At its service end the valve's pocket is a welded box of 5 mm sheet, 414 x 136 outside with 11 mm corner radii. It needs a flange on which a removable plate seals.

Datum: middle of the box's mouth, x along the long side.

- The plate carries a 4 mm O-ring in a groove that runs from 420 x 142 to 430.8 x 152.8.
- Its M8 screws stand at x 0, ±100 and ±200 on y ±87, and at x ±226 on y 0. Nuts go behind the flange.
- Carriage and drive lever come out this way, so the box's inside, 404 x 126, must stay free.
- On the chamber side there is 34 mm of room beyond the box.

Inside is high vacuum, baked at 150 °C. The joint to the box must be tight from the inside, without a crevice. 120 a year.

The flange, 10 mm thick, is milled from 304L plate and faced again once it is welded, since welding would spoil a finished sealing face.

The back has a socket 5 mm deep with 0.2 play, which places the box. Beyond it the opening narrows to 410 x 132. That leaves a 2 mm ledge for the box to stop on, and 3 mm of the sheet's end bare, where the tight inner weld is laid. The opening is still larger than the box's inside, so nothing catches on the way out.

The seal's land starts 5 mm from the opening. The screw holes are 9 mm, go right through and lie 6 mm outside the groove, so no thread touches the vacuum. The outline, 474 x 196, puts 11 mm between hole centres and edge, and stands 30 mm beyond the box where 34 is allowed.

The part in build123d (millimetres):

```python
"""Bonnet flange. Its back is at z = 0 and its sealing face at z = 10; the box's mouth, the brief's datum, lies at z = 5."""

from build123d import *

GAP, BODY_W, WALL, BEND_R = 40, 414, 5, 6
HOOD_DEPTH = 111
SHELL_DEPTH = GAP / 2 + WALL
BONNET_T = 10
BONNET_R = 12
BONNET_RIM = 30
BONNET_PITCH, BOLT_RIM = 100, 19
SOCKET, SOCKET_PLAY, SOCKET_LEDGE = 5, 0.2, 2  # the pocket's seat in the bonnet flange
MOUTH_W = SHELL_DEPTH + HOOD_DEPTH
BONNET_L, BONNET_W = BODY_W + 2 * BONNET_RIM, MOUTH_W + 2 * BONNET_RIM
BONNET_BOLTS = [*[(k * BONNET_PITCH, s * (MOUTH_W / 2 + BOLT_RIM)) for s in (-1, 1) for k in range(-2, 3)],
                *[(s * (BODY_W / 2 + BOLT_RIM), 0) for s in (1, -1)]]
CLEAR = {2: 2.4, 3: 3.2, 4: 4.5, 5: 5.5, 6: 6.6, 8: 9}


def slab(length, width, radius, z, height, at=((0, 0),), mode=Mode.ADD):
    """Extrudes rounded rectangles from the level z."""
    with BuildSketch(Plane.XY.offset(z)) as outline:
        with Locations(*at):
            RectangleRounded(length, width, radius)
    extrude(outline.sketch, height, mode=mode)


def mouth(out):
    """Length, width and corner radius of a line so far outside the pocket, where it meets the bonnet."""
    return BODY_W + 2 * out, MOUTH_W + 2 * out, BEND_R + WALL + out


with BuildPart() as flange:
    with BuildSketch():
        RectangleRounded(BONNET_L, BONNET_W, BONNET_R)
        RectangleRounded(*mouth(-SOCKET_LEDGE), mode=Mode.SUBTRACT)
        with Locations(*BONNET_BOLTS):
            Circle(CLEAR[8] / 2, mode=Mode.SUBTRACT)
    extrude(amount=BONNET_T)
    slab(*mouth(SOCKET_PLAY), 0, SOCKET, mode=Mode.SUBTRACT)

result = flange.part
```
